Each axle of a small belt conveyor has two wheel discs, one on either side of a beam. Between them goes this part, which is also the axle's bearing.

1. The axle is plain 2 mm steel wire. The part is pushed on and must turn with it.
2. It turns dry in a hole in the ABS beam, 5 mm thick. The hole tapers from 4.6 to 4.5 mm.
3. The discs are pushed home against its ends. It must bring their groove centres to 11.6 mm apart; each hub ends 3.1 mm inside its groove's centre.
4. The belt loads it with up to 8.6 N across the axle, at 45 rpm.
5. A fourth one closes the end of the top axle, outside a post, in a pocket 4.7 mm wide and 5 mm deep.
6. That makes 200,000 a year.

The grooves fix the length: 11.6 - 2 × 3.1 = 5.4 mm. That leaves the 5 mm beam 0.2 mm of play on each side. A diameter of 4.4 mm runs freely in the beam's hole and in the post's pocket.

The bearing load is light: 8.6 N ÷ (4.4 × 5 mm) = 0.4 MPa, at about 10 mm/s. HDPE runs dry on ABS at that. It also stands the press fit, since a 1.95 mm bore on a 2 mm wire stretches it 2.6% for good and a brittle plastic could crack.

It is moulded with 0.6 degrees of draft. Parting and gating at the wide end keep seam and gate scar off the running face. Both ends of the bore have a 0.3 mm chamfer, so the wire enters from either side.

The part in CadQuery (millimetres):

```python
"""Collar."""

import cadquery as cq

FINE_DRAFT = 0.6
GRIP_D = 1.95  # holes that grip the plain wire of an axle; discs and collars are of PP and HDPE, which take this stretch without cracking
LEAD_IN = 0.3
COLLAR_D = 4.4
COLLAR_L = 5.4


collar = (
    cq.Workplane("XY")
    .circle(COLLAR_D / 2)
    .extrude(COLLAR_L, taper=FINE_DRAFT)
    .faces(">Z")
    .workplane(origin=(0, 0, COLLAR_L))
    .hole(GRIP_D)
    .edges("%CIRCLE")
    .edges(cq.selectors.RadiusNthSelector(0))
    .chamfer(LEAD_IN)
)

result = collar
```
